A 30-litre spray tank on a drone rests on two level rails and must be held down in flight and on rough landings. Two of these parts share each tank. The datum is midway between the rails' axes, at their height.

- Rails: 22 mm in diameter, axes at ±164 mm, each with a level M5 bolt through its axis, square to the rail.
- The tank has a moulded groove, 27 mm wide at its floor, up both sides and over the top. The groove's floor lies at ±175 mm and at 206 mm height, with 35 mm corner radii.
- A foam pad on top of the tank, 8 mm thick when free, should be squeezed by about a third.
- A petrol tank hangs over one of the two straps, its underside at 217 mm height.
- Full tank: 32 kg. Allow for 1 g upward.
- Pesticide runs over it. 200 a year.

One g upward on 32 kg is 314 N, shared by four legs, so 79 N each. A strip of 25 x 1.5 mm has 29 mm² left beside its bolt hole and sees under 3 MPa. Tension therefore doesn't set the section. The width gives 1 mm of play each side in the groove, and the gauge is easy to form.

A top that ran flat from shoulder to shoulder would be too weak. To hold down half the tank, 157 N, it would have to work as a beam 350 mm long. Even with stiff ends that is 157 x 350 / 12 = 4,580 N mm, or 490 MPa in a strip that yields at about 190 MPa. It would bow instead: the tank could lift 5.5 mm before its shoulders hung in the strap's, and the strap has only 4 mm before it rubs on the petrol tank. The whole top can't come down, because the pad needs its 5.5 mm. So only the strap's shoulders lie lower, with their underside at 207 mm. That is 1 mm above the groove's floor, to allow for scatter in the moulded tank. The tank lifts by this 1 mm, then its shoulders pull on the strap as on a belt, in tension, and press on it with only 79 / (35 x 25) = 0.09 MPa. Beside each shoulder the strap steps up 4.5 mm to make room for the pad. The pull bends the step with 79 x 4.5 = 356 N mm, or 38 MPa. Even if the pad sprang back to its full 8 mm on the lifted tank, the strap would reach only 207 + 8 + 1.5 = 216.5 mm, still under the petrol tank.

I use 5052-H32 because it bends without cracking and resists the chemicals. The strip is laser-cut flat, rolled at both shoulders to a 35 mm inside radius, stepped in a press with 3 mm inside radii, and anodised.

The legs stand 350 mm apart inside, so they lie on the groove's floor and flat against the rails. The top's underside is at 211.5 mm, which leaves 5.5 mm for the 8 mm foam. Between the steps it is flat for 253 mm, which takes a pad 250 mm long. The legs end 10 mm below the centres of the 5.5 mm bolt holes.

CAD program (CadQuery, mm):

```python
"""Tank strap. Over the tank and down to the cradle rails; the origin lies between their axes."""

import cadquery as cq

CLEAR = {3: 3.4, 4: 4.5, 5: 5.5, 6: 6.6}
CRADLE_D = 22
CRADLE_X = 164
STRAP_W = 25
STRAP_T = 1.5
STRAP_TAIL = 10
STRAP_X = CRADLE_X + CRADLE_D / 2
GROOVE = 5
TANK = (2 * (STRAP_X + GROOVE), 380, 200)
TANK_CROWN = 40
STRAP_GAP = 5.5
SHOULDER_GAP = 1  # the tank lifts this far, then its shoulders pull on the strap as on a belt
STEP_X, STEP_BEND = (128, 133), 3  # between these distances from the middle, the strap steps down from the pad to its shoulders

STRAP_TOP, STRAP_BEND = CRADLE_D / 2 + TANK[2] - GROOVE + STRAP_GAP, TANK_CROWN - GROOVE

# The strap's middle line, closed below the tails
top, x = STRAP_TOP + STRAP_T / 2, STRAP_X + STRAP_T / 2
shoulder = top - STRAP_GAP + SHOULDER_GAP
crest, foot = STEP_X
low = -STRAP_TAIL - STRAP_T
middle = (
    cq.Workplane("XZ")
    .polyline([(-x, low), (-x, shoulder), (-foot, shoulder), (-crest, top), (crest, top), (foot, shoulder), (x, shoulder), (x, low)])
    .close()
    .val()
)
middle = middle.fillet2D(STEP_BEND + STRAP_T / 2, [v for v in middle.Vertices() if abs(v.X) < x - 1])
middle = middle.fillet2D(STRAP_BEND + STRAP_T / 2, [v for v in middle.Vertices() if abs(v.X) > x - 1 and v.Z > 0])

# A closed band, cut open at the tails
strap = (
    cq.Workplane("XZ")
    .newObject(middle.offset2D(STRAP_T / 2) + middle.offset2D(-STRAP_T / 2))
    .toPending()
    .extrude(STRAP_W / 2, both=True)
    .cut(
        cq.Workplane("XY")
        .box(2 * TANK[0], 2 * STRAP_W, STRAP_TAIL, centered=(True, True, False))
        .translate((0, 0, -2 * STRAP_TAIL))
    )
    .cut(cq.Workplane("YZ").circle(CLEAR[5] / 2).extrude(TANK[0], both=True))
)

result = strap
```
